A drone's two battery sockets hang under a metal hub plate. Design what holds and shields them; 40 a year.

Datum: plate underside, midway between the sockets, x forward. The sockets sit side by side at y = ±13 with their mouths 34 mm down, facing down. Each body is 34 × 16 mm, with a 54 × 20 mm flange, its underside 4 mm above the mouth, tapped M3 at x = ±22.5. Live posts rise from them to 9 mm below the plate. At x = 8.5 a 14 mm wide copper link joins the two. Two 8 mm leads leave toward the rear at y = ±13, 13 mm below the plate, and must not touch each other at the posts. The plate offers M3 threads at y = ±34.

Plugs go in and out by hand, at perhaps 100 N. The rail is 44.4 V. Expect damp.

Nothing live may be touched, so this is a box, open toward the plate, which shuts it. It also has to insulate, and 40 a year don't justify a mould. It is printed in PA12.

The box is 64 × 54 × 34 mm with 2.5 mm walls. The floor takes the plugging force, so it is 4 mm thick, with two 34.6 × 16.6 mm openings for the sockets and 3.4 mm holes for their screws.

Two slots, 8.6 mm wide, in the rear wall let the leads out. They are open at the top, so the wired sockets drop in from above. A 2.5 mm wall divides the rear half between the two leads. It stops at the middle, because the copper link crosses in front.

Ears 4 mm thick carry the two M3 holes at y = ±34.

The flanges cover the floor's openings, so without a drain water could stand 12.7 mm deep, up to the lead slots, and bridge the live posts and the link. A 4 mm hole through the floor at x = 22, y = 0 lets it out. It lies in the 6 mm gap between the flanges and is too small for a finger. Water from the rear half reaches it round the end of the dividing wall.

The model, in build123d:

```python
"""Socket holder. A box round the sockets' live posts, shut by the lower plate. The main leads leave by two slots at the back, with a wall between them."""

from build123d import *

ARM_Z = 492
CLEAR = {3: 3.4, 4: 4.5, 5: 5.5, 6: 6.6}  # clearance holes, ISO 273
PLATE_T = 2
LOWER_Z = ARM_Z - PLATE_T
MAIN_Y, MAIN_Z, MAIN_D = 13, LOWER_Z - 13, 8  # run of the two 6 AWG leads
SOCKET_SIZE = (34, 16)
SOCKET_SCREW = 22.5
HOLDER_L, HOLDER_W, HOLDER_H, HOLDER_WALL, HOLDER_FLOOR, HOLDER_EAR = 64, 54, 34, 2.5, 4, 34
EAR_T = 4
DRAIN_AT, DRAIN_D = (22, 0), 4  # between the sockets' flanges, which cover the floor's other openings

length, width, depth, slot = HOLDER_L - 2 * HOLDER_WALL, HOLDER_W - 2 * HOLDER_WALL, HOLDER_H - HOLDER_FLOOR, MAIN_D + 0.6
with BuildPart() as holder:
    with BuildSketch():
        RectangleRounded(HOLDER_L, HOLDER_W, 4)
    extrude(amount=-HOLDER_H)
    chamfer(holder.edges().group_by(Axis.Z)[0], 1.5)
    with BuildSketch():
        SlotCenterToCenter(2 * HOLDER_EAR, 14, rotation=90)
    extrude(amount=-EAR_T)
    with BuildSketch():
        RectangleRounded(length, width, 1.5)
        Rectangle(length / 2, HOLDER_WALL, align=(Align.MAX, Align.CENTER), mode=Mode.SUBTRACT)
    extrude(amount=-depth, mode=Mode.SUBTRACT)
    with BuildSketch(Plane.YZ.offset(-length / 2)):
        with Locations((-MAIN_Y, 0), (MAIN_Y, 0)):
            SlotCenterToCenter(2 * (LOWER_Z - MAIN_Z), slot, rotation=90)
    extrude(amount=-HOLDER_WALL, mode=Mode.SUBTRACT)
    with BuildSketch():
        with Locations((0, -MAIN_Y), (0, MAIN_Y)):
            RectangleRounded(SOCKET_SIZE[0] + 0.6, SOCKET_SIZE[1] + 0.6, 2)
            with GridLocations(2 * SOCKET_SCREW, 0, 2, 1):
                Circle(CLEAR[3] / 2)
        with Locations(DRAIN_AT):
            Circle(DRAIN_D / 2)
        with Locations((0, -HOLDER_EAR), (0, HOLDER_EAR)):
            Circle(CLEAR[3] / 2)
    extrude(amount=-HOLDER_H, mode=Mode.SUBTRACT)

result = holder.part
```
